We need the fore-and-aft beam that stiffens one side of a stand-on indoor platform, beside the opening where the rider stands. Take the beam's middle as datum.

Two cross beams, 20 mm wide and 40 mm high, butt against its inner face at 170 mm fore and aft. Each has two M5 end threads, 10 mm above and below mid-height. A 6 mm deck lies on top. Posts 20 mm wide stand on the deck, centred over the beam, with M5 threads facing down at 180 and 200 mm fore and aft.

The rider's proof load bends the beam in the vertical plane with 31.5 N m. Researchers will want to attach equipment later without drilling. The air is dry. We build two platforms a year with two of these in each, so four a year.

The load bends the beam vertically, so I stand a 20 × 40 mm slotted 6063-T6 profile on edge. At the cross-beam holes its section modulus is about 2,200 mm³, which gives 31.5 N m / 2,200 mm³ = 14 MPa. The open slots take later equipment.

The length is 420 mm, which leaves 10 mm beyond the outermost post screws. Four 5.5 mm holes pass through the 20 mm width at ±170 mm, in pairs 20 mm apart, for the cross beams. Four more pass through the full 40 mm height at ±180 and ±200 mm for the posts. Long M5 screws go right through into the neighbours' threads, so no brackets are needed.

The two sets of holes cross at right angles. At their closest they are 10 mm apart along the rail, which leaves 4.5 mm between them. The rail is sawn and then drilled in a jig, so both sides of the frame match.

The model, in build123d:

```python
"""Side rail, along z from one end, with y up; the beam's middle, from which the brief measures, lies at z = 210."""

import math
from functools import cache
from typing import NamedTuple
from build123d import *

CLEARANCE = {3: 3.4, 4: 4.5, 5: 5.5, 6: 6.6, 8: 9}
BAR, BAR_EDGE, CORE_D, WEB = 20, 1.5, 4.2, 1.5
SLOT_W, SLOT_LIP, SLOT_ROOM, SLOT_DEPTH = 6.2, 1.6, 11, 6.1
CORE_TAP = 17  # depth of the M5 thread in a profile's end
DECK = 200
CROSS_Y = 170
WELL_T = 5
WELL_L = 2 * (CROSS_Y + BAR / 2 + WELL_T)
POST_X, POST_Y, POST_TOP = 294, 190, 893
MAST_X, MAST_Y, MAST_TOP, LEAN, UPPER_L = 70, -365, 1085, 15, 277
RUNG_L = 2 * MAST_X - BAR
LOW_RAIL_Z = 322
SCANNER_RAIL_Z = 522
SENSOR_BAR_L = 216
RACK_X = 160
RACK_TOP = 1030
RACK_RUNGS = (445, 760, 1020)
STAY_Z = 780
MAST_HOLE, MAST_HOLE_PITCH, MAST_HOLES = 700, 45, (0, 1, 2, 3, 7)  # spare fixing holes in the mast rails
GATE_Y = 154
GATE_BOTTOM = LOW_RAIL_Z - BAR / 2
SIDE_LEVELS = (LOW_RAIL_Z, SCANNER_RAIL_Z, POST_TOP - BAR / 2)
ARM_T = 15
HINGE_PLAY = 0.5
BUSH_FLANGE_T = 2
HINGE_RISE = ARM_T / 2 + BUSH_FLANGE_T + BAR / 2
HINGE_LEVELS = (SIDE_LEVELS[0] + HINGE_RISE + HINGE_PLAY, SIDE_LEVELS[-1] - HINGE_RISE)
STUB_Z = 1048
STUB_SCREW = 22
TABLET_SCREW_Z = (72, 196)
X, Y, Z = Vector(1, 0, 0), Vector(0, 1, 0), Vector(0, 0, 1)
SIDES = (-1, 1)
HANGING = (Align.CENTER, Align.CENTER, Align.MAX)


class Bore(NamedTuple):
    """A hole from a face: d to depth, with a thread of size tap to tap_depth, or a countersink."""
    at: tuple
    along: Vector
    d: float
    depth: float
    tap: float = 0
    tap_depth: float = 0
    sink: float = 0
    ream: bool = False


def clear(at, along, m, depth):
    return Bore(at, along, CLEARANCE[m], depth)


def drill(bores):
    """Takes the holes out of the part that is being built."""
    for bore in bores:
        with Locations(Plane(bore.at, z_dir=-bore.along)):
            Cylinder(bore.d / 2, bore.depth, align=HANGING, mode=Mode.SUBTRACT)
            if bore.tap:
                Cylinder(bore.tap / 2, bore.tap_depth, align=HANGING, mode=Mode.SUBTRACT)
            if bore.sink:
                Cone(bore.d / 2, bore.sink / 2, (bore.sink - bore.d) / 2, align=HANGING, mode=Mode.SUBTRACT)


def slot_corners(centre, normal):
    """One T-slot's corners, anticlockwise, in the face that looks along normal from a core."""
    flank = BAR / 2 - WEB / math.sqrt(2)
    half = [(SLOT_W / 2, 0), (SLOT_W / 2, SLOT_LIP), (SLOT_ROOM / 2, SLOT_LIP), (SLOT_ROOM / 2, flank - SLOT_ROOM / 2), (flank - SLOT_DEPTH, SLOT_DEPTH)]
    nx, ny = normal
    return [(nx * (BAR / 2 - d) - ny * u, centre + ny * (BAR / 2 - d) + nx * u) for u, d in [(-u, d) for u, d in half] + half[::-1]]


def cores(cells):
    return [(k - (cells - 1) / 2) * BAR for k in range(cells)]


@cache
def profile_section(cells):
    """20 x 20 (one cell) or 20 x 40 (two cells), long side along y."""
    ys, a, b = cores(cells), BAR / 2, cells * BAR / 2
    outline = [(a, -b), *(p for y in ys for p in slot_corners(y, (1, 0))), (a, b), *slot_corners(ys[-1], (0, 1)),
               (-a, b), *(p for y in ys[::-1] for p in slot_corners(y, (-1, 0))), (-a, -b), *slot_corners(ys[0], (0, -1))]
    with BuildSketch() as section:
        Polygon(*outline, align=None)
        fillet([v for v in section.vertices() if abs(v.X) > a - 0.01 and abs(v.Y) > b - 0.01], BAR_EDGE)
        with Locations(*[(0, y) for y in ys]):
            Circle(CORE_D / 2, mode=Mode.SUBTRACT)
        if cells == 2:
            flank, neck = a - WEB / math.sqrt(2), a - SLOT_ROOM / 2 - WEB
            quarter = [(a - SLOT_LIP, neck), (flank - neck, neck), (flank - SLOT_DEPTH, SLOT_DEPTH)]
            half = [(x, -y) for x, y in quarter[::-1]] + quarter
            Polygon(*half, *[(-x, -y) for x, y in half], align=None, mode=Mode.SUBTRACT)
    return section.sketch


class Rail(NamedTuple):
    """A length of profile along z from 0; the lower end may be bevelled."""
    cells: int
    length: float
    bores: list = []
    bevel: float = 0


def end_taps(cells, *ends):
    return [Bore((0, y, z), -Z if z else Z, CORE_D, CORE_TAP + 3, 5, CORE_TAP) for z in ends for y in cores(cells)]


def across(y, z, m=5):
    return clear((-BAR / 2, y, z), X, m, BAR)


def edgeways(cells, z, m=5):
    return clear((0, -cells * BAR / 2, z), Y, m, cells * BAR)


SIDE_L, CROSS_L, POST_L = 2 * (POST_Y + BAR), 2 * POST_X - BAR, POST_TOP - DECK
BEARER_L, FIXED_L, GATE_L = -MAST_Y - WELL_L / 2, 2 * (POST_Y - BAR), 2 * GATE_Y - BAR
RACK_RUNG_L, STAY_L = 2 * RACK_X - BAR, POST_X - RACK_X - BAR
STUB_FIXINGS = [(y, s * STUB_SCREW) for y in cores(2) for s in SIDES]
MITRE = BAR / 2 * math.tan(math.radians(LEAN))
RAILS = {
    "Side rail": Rail(2, SIDE_L, [across(y, SIDE_L / 2 + s * CROSS_Y) for s in SIDES for y in cores(2)] + [edgeways(2, SIDE_L / 2 + s * POST_Y + y) for s in SIDES for y in cores(2)]),
    "Cross member": Rail(2, CROSS_L, end_taps(2, 0, CROSS_L) + [across(y, CROSS_L / 2 + s * MAST_X) for s in SIDES for y in cores(2)]),
    "Bearer": Rail(2, BEARER_L, end_taps(2, 0) + [edgeways(2, BEARER_L - BAR + y) for y in cores(2)]),
    "Post": Rail(2, POST_L, end_taps(2, 0, POST_L) + [edgeways(2, z - DECK) for z in (LOW_RAIL_Z, SCANNER_RAIL_Z)] + [across(BAR / 2, STAY_Z - DECK)]
                 + [across(y, z - DECK) for z in HINGE_LEVELS for y in cores(2)]),
    "Mast rail": Rail(2, MAST_TOP - DECK, end_taps(2, 0) + [across(y, STUB_Z + z - DECK) for y, z in STUB_FIXINGS]
                      + [edgeways(2, MAST_HOLE + k * MAST_HOLE_PITCH - DECK, 4) for k in MAST_HOLES]),
    "Mast rung": Rail(2, RUNG_L),
    "Display rail": Rail(1, UPPER_L + MITRE, [edgeways(1, MITRE + z, 3) for z in TABLET_SCREW_Z], LEAN),
    "Head rung": Rail(1, RUNG_L),
    "Sensor bar": Rail(1, SENSOR_BAR_L, [across(0, SENSOR_BAR_L / 2 + s * MAST_X) for s in SIDES]),
    "Rack rail": Rail(1, RACK_TOP - DECK, end_taps(1, 0) + [across(0, z - DECK) for z in (*RACK_RUNGS, STAY_Z)]),
    "Rack rung": Rail(1, RACK_RUNG_L, end_taps(1, 0, RACK_RUNG_L)),
    "Rack stay": Rail(1, STAY_L, end_taps(1, 0, STAY_L)),
    "Fixed rail": Rail(1, FIXED_L, end_taps(1, 0, FIXED_L)),
    "Gate rail": Rail(1, GATE_L, end_taps(1, 0, GATE_L)),
    "Gate stile": Rail(1, POST_TOP - GATE_BOTTOM, [edgeways(1, z - GATE_BOTTOM) for z in SIDE_LEVELS]),
    "Ring stay": Rail(1, POST_L, end_taps(1, 0, POST_L)),
}
name = "Side rail"

rail = RAILS[name]
with BuildPart() as part:
    extrude(profile_section(rail.cells), amount=rail.length, dir=Z)
    if rail.bevel:
        extrude(profile_section(rail.cells), amount=BAR, dir=-Z)
        split(bisect_by=Plane.XY.rotated((-rail.bevel, 0, 0)), keep=Keep.TOP)
    drill(rail.bores)

result = part.part
```
